In each pole of an overload relay, a bare heating wire is wound round a bimetal strip, and this part keeps the two from touching while letting heat through. The strip is 6 x 1 mm and bends a few millimetres in use; a steel support is welded to it up to height 0. The 1.2 mm wire passes in 1.8 mm steps from height 4 to 23.8 (wire centres), with its inner face 0.75 mm from the strip's mid-plane, then crosses to the strip and is welded to it at height 25.6. The strip runs about 150 K above room temperature at the trip point, and the wire gets hotter for seconds at a stalled motor. The drop along the wire is only about half a volt. Three go in each relay, so 600,000 are needed a year.

Half a volt needs hardly any insulation, so temperature and heat flow decide. Plastic film would soften under the wire, and a ceramic tube would be thick and would not bend with the strip. Flexible mica sheet stands the heat, and 0.25 mm exactly fills the space between strip and wire.

I cut a flat blank on a steel-rule die and fold it once round the strip's front edge. The rear stays open, so the sleeve slips on and needs no glued seam. Its legs run 0.3 mm past the strip's rear edge, to keep the wire off that corner.

The length follows from the winding. The sleeve starts 0.1 mm above the support and ends at height 24.4, level with the upper side of the last insulated pass. The welded pass begins at 25.0, on bare metal.

CAD program (OpenSCAD, mm):

```openscad
// Sleeve. Flexible mica, folded round the strip's front edge.

$fn = 96;

PLAY = 0.1;
STRIP_T = 1;
STRIP_W = 6;
SLEEVE_T = 0.25;
HEATER_Z = 4;
HEATER_RISE = 1.8;
HALF_TURNS = 12;

SLEEVE_Z = [PLAY, HEATER_Z + (HALF_TURNS - 1) * HEATER_RISE + 0.6];
SLEEVE_LEG = STRIP_W + 0.3;

fold = -STRIP_W / 2;
outer = STRIP_T / 2 + SLEEVE_T;

// A bar with round ends between two centres.
module arm(a, b, width) {
    hull()
        for (p = [a, b])
            translate(p) circle(d = width);
}

module sleeve() {
    translate([0, 0, SLEEVE_Z[0]])
        linear_extrude(height = SLEEVE_Z[1] - SLEEVE_Z[0])
            difference() {
                union() {
                    translate([0, fold]) circle(r = outer);
                    translate([-outer, fold]) square([2 * outer, SLEEVE_LEG]);
                }
                arm([0, fold], [0, STRIP_W], STRIP_T);
            }
}

sleeve();
```
